Two infrared cameras, a colour camera and a dot projector look forward through this part, which sits in the moving bumper of a floor robot and should hide what lies behind it. Taking the centre of the bezel's opening on its rear ledge as datum, the opening is 60 × 32 mm with 7 mm corners, and the recess behind it is 65.6 × 37.6 mm. Four 10.4 mm lenses stand at a 12.5 mm pitch, 6.5 mm above centre, with their fronts 4.6 mm behind the ledge. A collision pushes the bumper 3 mm toward them, and nothing may touch the lenses. Yearly need: 300,000.

With the bumper pushed in, 4.6 − 3 = 1.6 mm remains between ledge and lenses. That sets the thickness: 1.2 mm leaves 0.4 mm free.

The pane is flat and uniform, so it adds little distortion to the four views. I mould it in smoked clear PC from a polished mould. PC takes knocks at this thickness, and the smoke tint hides the inside. The tint must be a dye that passes the infrared of the cameras and the projector; carbon black would block it.

It measures 64.6 × 36.6 mm with 9.3 mm corners. That gives a 2.3 mm glue border round the opening and 0.5 mm of play on each side in the recess. The gate is on an edge, out of the lenses' view.

The model, in CadQuery:

```python
"""Window. The centre of the bezel's opening on its rear ledge lies at (0, -171, 55); Y points to the rear, toward the lenses, and Z up."""

import cadquery as cq

BEZEL_Z = 55
WINDOW_W, WINDOW_H, WINDOW_Y, WINDOW_T = 60, 32, -171, 1.2


def window_outline(more=0.0):
    return (
        cq.Sketch()
        .rect(WINDOW_W + 2 * more, WINDOW_H + 2 * more)
        .vertices()
        .fillet(7 + more)
        .reset()
    )


# The normal of XZ is -Y, so the plate is extruded backwards.
result = (
    cq.Workplane("XZ", origin=(0, WINDOW_Y, BEZEL_Z))
    .placeSketch(window_outline(2.3))
    .extrude(-WINDOW_T)
)
```
